- Stiffens and holds down a foam hatch over a drone's rear electronics bay; the hatch is glued on top.
- Datum: midway between two M3 nuts, 44 mm apart across the fuselage; distances run aft.
- It lies in a rebate 81 mm wide, from −12 to 166.6 mm, with 12.6 mm corner radii at the rear. The ledges are 7 mm wide, beside an opening from 21 to 159 mm.
- At the rear end a slot 36.4 mm wide and 3.1 mm high runs on to 175 mm.
- Another hatch's frame slides over the front end, 3 mm above the ledge, so nothing may stand proud there.
- A satellite receiver, 42 mm square and 30 g, is taped underneath, centred at 129 mm. Its aerial looks up through the hatch.
- Suction in cruise: about 3 N.
- Quantity: 300 a year.

Birch plywood, 3 mm thick, fills the height between ledge and sliding hatch, and a laser cuts it without a tool.

- The rear end has a tongue 36 mm wide that reaches 7 mm into the slot, so only the front needs screws.
- The two screw holes are countersunk to 6.8 mm. Raised heads would stop the hatch that slides over them.
- The front bar is 20 mm wide, which leaves wood all round the countersinks. The side rails are 9 mm wide and reach about 2 mm past the ledges they rest on.
- A large window between the rails saves weight; the glued foam closes nearly all of it.
- A 28 mm square window lies over the receiver's aerial. It leaves a 7 mm rim for the tape, and an 11 mm bar parts the two windows.

CAD program (FreeCAD, mm):

```python
"""Service hatch frame. y runs aft, and the brief's datum between the nuts lies at y = 46; z = 0 is the underside."""

import FreeCAD as App
import Part
from FreeCAD import Vector

LEFT, RIGHT = 1, -1
SIDES = (LEFT, RIGHT)
PLY = 3  # birch plywood
M3_CLEAR = 3.4
OPENING = (-490, 34)
RAIL = 9
TONGUE_W, TONGUE_L = 36, 8
SERVICE_HALF, SERVICE_END, SERVICE_CORNER = 40, 212, 12  # the service hatch, behind the main one
SERVICE_SCREW_Y = 46
GPS_Y, GPS = 175, (42, 42, 12)
NUT_PITCH = 44


def span(middle, size):
    return middle - size / 2, middle + size / 2


def service_plan(grow, front):
    plan = rectangle(span(0, 2 * (SERVICE_HALF + grow)), (front, SERVICE_END + grow))
    middle = (front + SERVICE_END + grow) / 2
    corners = [e for e in plan.Edges if e.BoundBox.ZLength > PLY / 2 and e.CenterOfMass.y > middle]
    return plan.makeFillet(SERVICE_CORNER + grow, corners)


SERVICE_SCREWS = [(side * NUT_PITCH / 2, SERVICE_SCREW_Y) for side in SIDES]


def service_frame_blank():
    """Its tongue tucks under the roof, its front end is screwed down under the main hatch, and the satellite receiver hangs from it."""
    frame = service_plan(0, OPENING[1] + 2)
    frame = frame.fuse(rectangle(span(0, TONGUE_W), (SERVICE_END - RAIL, SERVICE_END + TONGUE_L), radius=3)).removeSplitter()
    frame = frame.cut(rectangle(span(0, 2 * (SERVICE_HALF - RAIL)), (SERVICE_SCREW_Y + RAIL + 1, GPS_Y - GPS[1] / 2 - 4), 10))
    frame = frame.cut(rectangle(span(0, GPS[0] - 14), span(GPS_Y, GPS[1] - 14), 4))  # over the receiver's patch aerial
    return frame


def rectangle(u, v, radius=0):
    """A rectangle between two values on each axis, as thick as the plywood."""
    box = Part.makeBox(u[1] - u[0], v[1] - v[0], PLY, Vector(u[0], v[0], 0))
    if radius:
        box = box.makeFillet(radius, [e for e in box.Edges if e.BoundBox.ZLength > PLY / 2])
    return box


SINK_D = 6.8  # takes the head of ISO 10642 M3

frame = service_frame_blank()
sink_depth = (SINK_D - M3_CLEAR) / 2  # 90 degree countersink
for x, y in SERVICE_SCREWS:
    frame = frame.cut(Part.makeCylinder(M3_CLEAR / 2, PLY, Vector(x, y, 0)))
    frame = frame.cut(Part.makeCone(M3_CLEAR / 2, SINK_D / 2, sink_depth, Vector(x, y, PLY - sink_depth)))

result = frame
Part.show(result)
```
